- Needed: an outer face for the left side of a robot's forearm, with access to a cable socket.
- Datum: the forearm plate's outer face; x runs from the elbow axis to the wrist axis, 254 mm away; y toward the forearm's back.
- Plate outline: radius 31.5 mm at the elbow and 27.5 mm at the wrist, joined by tangents.
- M3 threads on the centre line at x = 98 and 224.
- Socket at x = 192; its plug's flange is 31 mm along x and 12 mm wide.
- A nut with its stud's end, 2.65 mm high, at (121, 9.8), movable by 3 mm either way in y.
- A screw head, 9.5 mm across and 2.75 high, turns at x = 254.
- The upper arm's plate sweeps past, from 1.1 to 7.5 mm outside the datum. It has a round end of 34 mm radius at the elbow, widens to 49 mm radius at the shoulder, 254 mm away, and folds in from the −y side, up to 125° from straight.
- Knocks only; 120 a year.

The folding upper arm decides where this cover may begin. Since it comes in from the underside, I cut the elbow end along a slanting curve through (24, 36), (62, 3) and (94, −36). The cover reaches farthest toward the elbow at the back, where only the round end passes.

The rest is a shell in printed ABS, 6 mm thick over all with a 2 mm rim, which thins to between 1.3 and 1.6 mm along the slanting cut. Its 3 mm of inner room clears the nut and the turning screw head. Bosses of 11 mm carry the two M3 screws down to the plate, and the heads lie sunk in 7.5 mm recesses.

The socket's opening is 33 × 15 mm, which leaves the plug's flange at least 1 mm all round. A narrower 9 × 20 mm cut crosses it. A bevel widens toward the wrist and drops 1.7 mm at the back edge. The shell is filled and painted after printing.

CAD program (build123d, mm):

```python
"""Left forearm cover."""

from math import asin, cos, sin
from build123d import *

LINK = 254
CLEARANCE = {2: 2.4, 2.5: 2.9, 3: 3.4, 4: 4.5, 5: 5.5, 6: 6.6, 8: 9}
FORE_R = (31.5, 27.5)
FORE_COVER_SCREWS = (98, 224)
COVER_T = 6
COVER_ROOM = 3
FORE_SOCKET = 192
WASHER_ROOM = (22, 3.4)  # diameter and depth of a washer's recess; not used in this cover
COVER_BLEND = 1.5
LOW = (Align.CENTER, Align.CENTER, Align.MIN)


def level(points, z):
    return [Pos(x, y, z) for x, y in points]


def half_section(*points, lead=0):
    """The half section of a round piece, from (diameter, z) corners; outside corners get a lead-in."""
    corners = [Vector(d / 2, 0, z) for d, z in points]
    turn = sum(a.cross(b).Y for a, b in zip(corners, corners[1:] + corners[:1]))
    outline = []
    for a, b, c in zip(corners[-1:] + corners[:-1], corners, corners[1:] + corners[:1]):
        back, on = a - b, c - b
        if lead and b.X > 0 and abs(back.dot(on)) < 1e-6 and on.cross(back).Y * turn > 0 and min(back.length, on.length) > 2.5 * lead:
            outline += [b + back.normalized() * lead, b + on.normalized() * lead]
        else:
            outline.append(b)
    return Face(Wire.make_polygon(outline))


def sink(*points):
    """Cuts a round hollow of that half section at each of the current places."""
    add(Solid.revolve(half_section(*points), 360, Axis.Z), mode=Mode.SUBTRACT)


def counterbored(d, head, sunk, depth, above=0):
    sink((0, above), (head, above), (head, -sunk), (CLEARANCE[d], -sunk), (CLEARANCE[d], -depth), (0, -depth))


def link_outline(radii, inset=0):
    a, b = (r - inset for r in radii)
    lean = asin((a - b) / LINK)
    start, end = (a * sin(lean), a * cos(lean)), (LINK + b * sin(lean), b * cos(lean))
    with BuildSketch() as outline:
        with BuildLine():
            Line(start, end)
            ThreePointArc(end, (LINK + b, 0), (end[0], -end[1]))
            Line((end[0], -end[1]), (start[0], -start[1]))
            ThreePointArc((start[0], -start[1]), (-a, 0), start)
        make_face()
    return outline.sketch


radii = FORE_R
start = ((24, 36), (62, 3), (94, -36))
screws = FORE_COVER_SCREWS
facet = ((40, 31), (270, 4), (254, 27.5, -1.7))
socket = FORE_SOCKET
washer = None

def plan(inset):
    with BuildSketch() as outline:
        add(link_outline(radii, inset))
        with BuildLine():
            ThreePointArc(*[(x + inset, y) for x, y in start])
            Polyline((start[-1][0] + inset, start[-1][1]), (-60, start[-1][1]), (-60, start[0][1]), (start[0][0] + inset, start[0][1]))
        make_face(mode=Mode.SUBTRACT)
        fillet(outline.vertices().filter_by_position(Axis.X, 0, LINK / 2), 1.2 if inset else COVER_BLEND + 0.5)
    return outline.sketch

(a, b, deepest), top = [Vector(*p) for p in facet], Vector(0, 0, COVER_T)
bevel = Plane(a + top, z_dir=(b - a).cross(deepest - a))
with BuildPart() as cover:
    extrude(plan(0), COVER_T, dir=(0, 0, 1))
    split(bisect_by=bevel, keep=Keep.BOTTOM)
    crown = [edge for face in cover.faces() if face.normal_at().Z > 0.9 for edge in face.edges()]
    fillet([edge for edge in crown if crown.count(edge) == 1], COVER_BLEND)
    extrude(plan(2), COVER_ROOM, dir=(0, 0, 1), mode=Mode.SUBTRACT)
    if washer:
        with Locations((washer, 0)):
            Cylinder(WASHER_ROOM[0] / 2, WASHER_ROOM[1], align=LOW, mode=Mode.SUBTRACT)
    with Locations(*[(s, 0) for s in screws]):
        Cylinder(5.5, COVER_ROOM, align=LOW)
    with Locations(*level([(s, 0) for s in screws], COVER_T)):
        counterbored(3, 7.5, 3, COVER_T)
    if socket:
        with BuildSketch():
            with Locations((socket, 0)):
                RectangleRounded(33, 15, 1.5)
                Rectangle(9, 20)
        extrude(amount=COVER_T, mode=Mode.SUBTRACT)

result = cover.part
```
